The front and rear shells of a robot's head meet at y = 0. Under the chin, left and right, something must align them, hold the rear one removably, and tie the face to the head's inner bracket.

Datum: head centre; x left, y rearward, z up.

- Both shells are 2.5 mm thick. Outside they form a barrel round x, of radius 100 mm at x = 50, 91 at x = 71 and 82 at x = 90.
- The strip stays with the front shell.
- The rear shell's M3 screw enters square to its surface at x = 71, y = 42. On the right it is at x = -71, y = 42.
- The bracket's underside is at z = -51.5. Its screws come from above at (50, -14) on the left and (-50, 14) on the right.
- Keep outside the 42.5 mm radius neck opening, and inboard of a loudspeaker at x = 99.
- Light loads; 400 a year.

The bracket's two screws are half a turn apart, so one shape can serve both sides if it is turned round. The shells' screws are both at the rear, so the strip gets a boss on each side of the seam, at y = 42 and y = -42, and whichever lies behind takes the threaded insert.

Curved strip, slanted bosses and upright post would need a complicated mould. At 400 a year I print the piece in PA12 powder, all in one.

The strip is 2.5 mm thick and follows the shells' inner face at 0.2 mm: a glue line in the front shell, a free gap in the rear one, which must come off. It runs from x = 46 to 90, between neck opening and loudspeaker, and 50 mm to each side of the seam. The bosses are 9 mm across with 4 mm holes. The post is 8 mm in diameter and reaches up to the bracket. A 2.4 mm pilot hole in its top, 10 mm deep, takes a self-tapping screw.

The model, in FreeCAD:

```python
"""Chin strip. Its post is screwed under the head bracket, and ties the front shell to it."""

import math
import FreeCAD as App
import Part
from FreeCAD import Vector

WALL = 2.5
BOND = 0.2
HEAD_Z = 1437
HEAD_R = 110
HEAD_ARC = 130
HEAD_CONE = 24
HEAD_X = 125
CHIN_X = (46, 90)
CHIN_W = 100
CHIN_POST = (50, -14)
SHELL_SCREW_X = 71
SHELL_SCREW_Y = (8, 42)
STRIP_BOSS = (9, 8)
STRIP_INSERT_D = 4
NECK_TOP = 1385.5
SIDES = (1, -1)
DOWN = Vector(0, 0, -1)


def tan(degrees):
    return math.tan(math.radians(degrees))


def bores(places, d, depth=12):
    """Round cutters that reach depth to each side of their places."""
    return [Part.makeCylinder(d / 2, 2 * depth, point - normal * depth, normal) for point, normal in places]


def arc_end(out=0):
    """Where the arc of the head's profile runs into the cone: x and radius."""
    r = HEAD_ARC + out
    return r * math.sin(math.radians(HEAD_CONE)), HEAD_R - HEAD_ARC + r * math.cos(math.radians(HEAD_CONE))


def head_body(out=0):
    reach = HEAD_X + 12
    x, y = arc_end(out)
    end = y - (reach - x) * tan(HEAD_CONE)
    arc = Part.Arc(Vector(-x, 0, y), Vector(0, 0, HEAD_R + out), Vector(x, 0, y)).toShape()
    lines = Part.makePolygon([
        Vector(x, 0, y),
        Vector(reach, 0, end),
        Vector(reach, 0, 0),
        Vector(-reach, 0, 0),
        Vector(-reach, 0, end),
        Vector(-x, 0, y),
    ])
    profile = Part.Face(Part.Wire([arc] + lines.Edges))
    return profile.revolve(Vector(0, 0, 0), Vector(-1, 0, 0), 360)


def on_head(x, y, up):
    """The point on the head's front cone above or below (x, y), and the normal there."""
    arc_x, arc_r = arc_end()
    r = arc_r - (x - arc_x) * tan(HEAD_CONE)
    z = up * math.sqrt(r ** 2 - y ** 2)
    normal = Vector(tan(HEAD_CONE), y / r, z / r)
    normal.normalize()
    return Vector(x, y, z), normal


STRIP_SEAT = WALL + BOND


def seam_lap(x, width, screw_y, up):
    """A strip that lies inside both halves of the head. It serves left and right, so it has a boss to each side of the seam; the rear one takes the insert."""
    bosses = []
    for s in SIDES:
        point, normal = on_head(SHELL_SCREW_X, s * screw_y, up)
        bosses.append((point - normal * STRIP_SEAT, normal))
    lap = Part.makeBox(x[1] - x[0], width, HEAD_R, Vector(x[0], -width / 2, min(0, up * HEAD_R)))
    lap = lap.common(head_body(-STRIP_SEAT))
    lap = lap.cut(head_body(-STRIP_SEAT - WALL))
    for point, normal in bosses:
        lap = lap.fuse(Part.makeCylinder(STRIP_BOSS[0] / 2, STRIP_BOSS[1] - 1, point - normal, -normal))
    for bore in bores(bosses, STRIP_INSERT_D):
        lap = lap.cut(bore)
    return lap.removeSplitter()


top, (x, y) = NECK_TOP - HEAD_Z, CHIN_POST
strip = Part.makeCylinder(4, HEAD_R, Vector(x, y, top), DOWN)
strip = strip.cut(Part.makeCylinder(1.2, 10, Vector(x, y, top), DOWN))
strip = strip.common(head_body(-STRIP_SEAT - 1))
strip = strip.fuse(seam_lap(CHIN_X, CHIN_W, SHELL_SCREW_Y[1], -1)).removeSplitter()

result = strip
Part.show(result)
```
